This is the frame of a short motor slide that moves a welding torch to and fro. Datum: the ball screw's axis in the motor's face; distances run forward from there.

The motor has a 22 mm pilot and M3 threads on a 31 mm square. The screw is its shaft and ends in a 5 x 11 x 5 mm bearing, 94.7 to 99.7 mm forward. A 9 mm rail, 80 mm long, lies 18.5 mm below the axis, with M3 screws at 20.5, 40.5, 60.5 and 80.5 mm. Its block is 20 mm wide. The carrier on it travels 40 mm and reaches out to the right, its underside 8.5 mm below the axis.

The box hangs on a finger at its left: face 26 mm from the axis, top edge 3 mm above it, M4 screws at 19, 31 and 43 mm, 4.5 mm below it.

An M5 x 0.5 home switch looks at the carrier from the left, level with the axis and 57 mm forward. A 2 mm plate, let into the front, covers the bearing; its four M2.5 screws stand 9 mm left and 10.5 mm right of the axis, 12.75 mm above and below it. The lid has two M3 screws 96.5 mm forward, 17 mm left and 4 mm right of the axis. A saddle on top of the motor's flange holds the cable socket with two M3 screws, 20 mm apart and 4 mm forward.

The torch weighs 1 kg, 68 mm to the right. Spatter is about. 120 a year.

The motor's pilot, the end bearing and the rail must share one line, so they are cut into one milled body of 6061 instead of being screwed together.

An 8 mm flange takes the motor, and a 9 mm front wall takes the bearing. The carrier has to come out at the right, so the box is open there and at the top, where a lid closes it. That leaves the 3 mm floor weak along its free edge. A lip 3.4 mm thick stiffens it. Its top stays 1 mm under the carrier, and its inner face 0.6 mm from the rail's block.

The left wall is 4.8 mm thick and grows to 7.8 mm where the finger's screws enter. A 1 mm ledge rests on the finger's top edge, so the screws don't carry the weight in shear.

Three screws hold the motor. A hole in the front wall lets a long key reach one of them.

CAD program (FreeCAD, mm):

```python
"""Weave box. Origin on the ball screw's axis in the front of the motor flange, 8 mm forward of the motor's face.

Seen from the front, x runs to the right; y runs back toward the motor, z up.
"""

import FreeCAD as App
import Part
from FreeCAD import Vector

UP, DOWN, FRONT, BACK, LEFT = Vector(0, 0, 1), Vector(0, 0, -1), Vector(0, -1, 0), Vector(0, 1, 0), Vector(-1, 0, 0)


def both_sides(*points):
    return [(side * p[0], *p[1:]) for p in points for side in (-1, 1)]


def on_face(y, points):
    return [(x, y, z) for x, z in points]


PITCH = {2: 0.4, 2.5: 0.45, 3: 0.5, 4: 0.7, 5: 0.8, 6: 1, 8: 1.25}
CLEARANCE = {2: 2.4, 2.5: 2.9, 3: 3.4, 4: 4.5, 5: 5.5, 6: 6.6}
LEAD = 0.3  # lead-in chamfer of seats and reamed holes
MOTOR_PILOT = 22
LIFT_AT = (-97, -29, -36)
SLIDE_SEAT_D = 10.99
CARRIAGE_TOP = 70
FINGER_Z = (45.5, CARRIAGE_TOP)
FINGER_SCREWS = [(y, 62.5) for y in (-32, -44, -56)]
SADDLE_PITCH = 20
WEAVE_AT = (-68, -50, 31)
BOX_X, BOX_Z, BOX_L, BOX_ROOM, BOX_FLOOR, BOX_WALL_X = (-23, 14), (-21.5, 16.5), 94, 85, -18.5, -18.2
BOX_FLANGE, BOX_FLANGE_T, BOX_PAD_X, BOX_PAD_Y, BOX_NOTCH = 21.5, 8, -27, -42, (-12, -16, -11)
BOX_LIP_X, BOX_LIP_TOP, BOX_LIP_NOTCH_X = 10.6, -9.5, 12.5  # a lip along the open side stiffens the floor
BOX_RELIEF = (8.9, 2.6 - BOX_ROOM)  # room for the corner of the rail's block
WEAVE_MOTOR_SCREWS = [(-15.5, -15.5), (15.5, -15.5), (15.5, 15.5)]  # NEMA 17 face
END_PLATE_X, END_PLATE_Z, END_PLATE_T = (-12, 14), (-17, 16.5), 2
END_SCREWS = [(x, z) for x in (-9, 10.5) for z in (-12.75, 12.75)]
LID_SCREWS = [(-17, -88.5), (4, -88.5)]
WEAVE_RAIL_HOLES = (-72.5, -52.5, -32.5, -12.5)
WEAVE_SWITCH_AT = (-49, 0)


def block(xs, ys, zs):
    return Part.makeBox(xs[1] - xs[0], ys[1] - ys[0], zs[1] - zs[0], Vector(xs[0], ys[0], zs[0]))


def holes(points, way, d, depth, lead=0.0):
    """Holes from a face that looks along way."""
    tools = []
    for p in points:
        tools.append(Part.makeCylinder(d / 2, depth, Vector(*p), -way))
        if lead:
            tools.append(Part.makeCone(d / 2 + lead, d / 2, lead, Vector(*p), -way))
    return tools


def tap_drill(m):
    return round(m - PITCH[m], 1 if m > 3 else 2)


def tapped(points, way, m, depth):
    """Blind threads, drilled three pitches deeper."""
    return holes(points, way, m, depth) + holes(points, way, tap_drill(m), depth + 3 * PITCH[m])


(left, right), (bottom, top), f = BOX_X, BOX_Z, BOX_FLANGE
finger_top = LIFT_AT[2] + FINGER_Z[1] - WEAVE_AT[2]

box = block(BOX_X, (-BOX_L, 0), BOX_Z)
corners = [(left, -f), (f - 4, -f), (f, 4 - f), (f, f - 4), (f - 4, f), (left, f), (left, -f)]
flange = Part.Face(Part.makePolygon([Vector(x, 0, z) for x, z in corners])).extrude(Vector(0, BOX_FLANGE_T, 0))
pad = block((BOX_PAD_X, left), (BOX_PAD_Y, BOX_FLANGE_T), (bottom, 11))  # its ledge rests on the finger
box = box.fuse(flange).fuse(pad).removeSplitter()

cuts = [block((BOX_PAD_X, BOX_PAD_X + 1), (BOX_PAD_Y, BOX_FLANGE_T), (bottom, finger_top))]

# the room inside, square only at the front of the lip, and open to the right above the lip
room = block((BOX_WALL_X, BOX_LIP_X), (-BOX_ROOM, 0), (BOX_FLOOR, top))
room = room.makeFillet(4.1, [e for e in room.Edges if e.BoundBox.ZLength > 1
                             and (e.CenterOfMass.x < 0 or e.CenterOfMass.y > -1)])
cuts += [room, block((0, f), (-BOX_ROOM, 0), (BOX_LIP_TOP, top))]
cuts += holes([(*BOX_RELIEF, top)], UP, 6.2, top - BOX_FLOOR)
cuts.append(block((BOX_LIP_NOTCH_X, right), (BOX_NOTCH[1], 0), BOX_Z))  # room for a motor screw's head

notch = block((BOX_PAD_X, BOX_NOTCH[0]), (BOX_NOTCH[1], 0), (bottom, BOX_NOTCH[2]))  # a motor screw goes in here
notch = notch.makeFillet(1.6, [e for e in notch.Edges if e.BoundBox.XLength > 1
                               and e.CenterOfMass.z > BOX_NOTCH[2] - 1])
cuts.append(notch)

end_seat = block(END_PLATE_X, (-BOX_L, END_PLATE_T - BOX_L), END_PLATE_Z)
end_seat = end_seat.makeFillet(2.1, [e for e in end_seat.Edges if e.BoundBox.YLength > 1
                                     and e.CenterOfMass.x < 0 and e.CenterOfMass.z < 0])
cuts.append(end_seat)

cuts += holes([(0, BOX_FLANGE_T, 0)], BACK, MOTOR_PILOT + 0.05, BOX_FLANGE_T, LEAD)
cuts += holes(on_face(BOX_FLANGE_T, WEAVE_MOTOR_SCREWS), BACK, CLEARANCE[3], BOX_FLANGE_T)
cuts += holes(on_face(-BOX_L, WEAVE_MOTOR_SCREWS[:1]), FRONT, 4.2, 14, 0.6)  # for the key
cuts += holes([(0, END_PLATE_T - BOX_L, 0)], FRONT, SLIDE_SEAT_D, BOX_L - BOX_ROOM, LEAD)  # the screw's floating bearing
cuts += holes(on_face(-BOX_L, END_SCREWS), FRONT, 2.5, BOX_L - BOX_ROOM + 1.5)
cuts += tapped([(*p, top) for p in LID_SCREWS], UP, 3, 6)
cuts += tapped(both_sides((SADDLE_PITCH / 2, BOX_FLANGE_T / 2, f)), UP, 3, 7)
cuts += holes([(0, y, bottom) for y in WEAVE_RAIL_HOLES], DOWN, 3, BOX_FLOOR - bottom)
cuts += holes([(BOX_PAD_X, LIFT_AT[1] + y - WEAVE_AT[1], LIFT_AT[2] + z - WEAVE_AT[2]) for y, z in FINGER_SCREWS], LEFT, 4, BOX_WALL_X - BOX_PAD_X)
cuts += holes([(left, *WEAVE_SWITCH_AT)], LEFT, 5, BOX_WALL_X - left)  # M5 x 0.5 for the home switch

for tool in cuts:
    box = box.cut(tool)

result = box.removeSplitter()
Part.show(result)
```
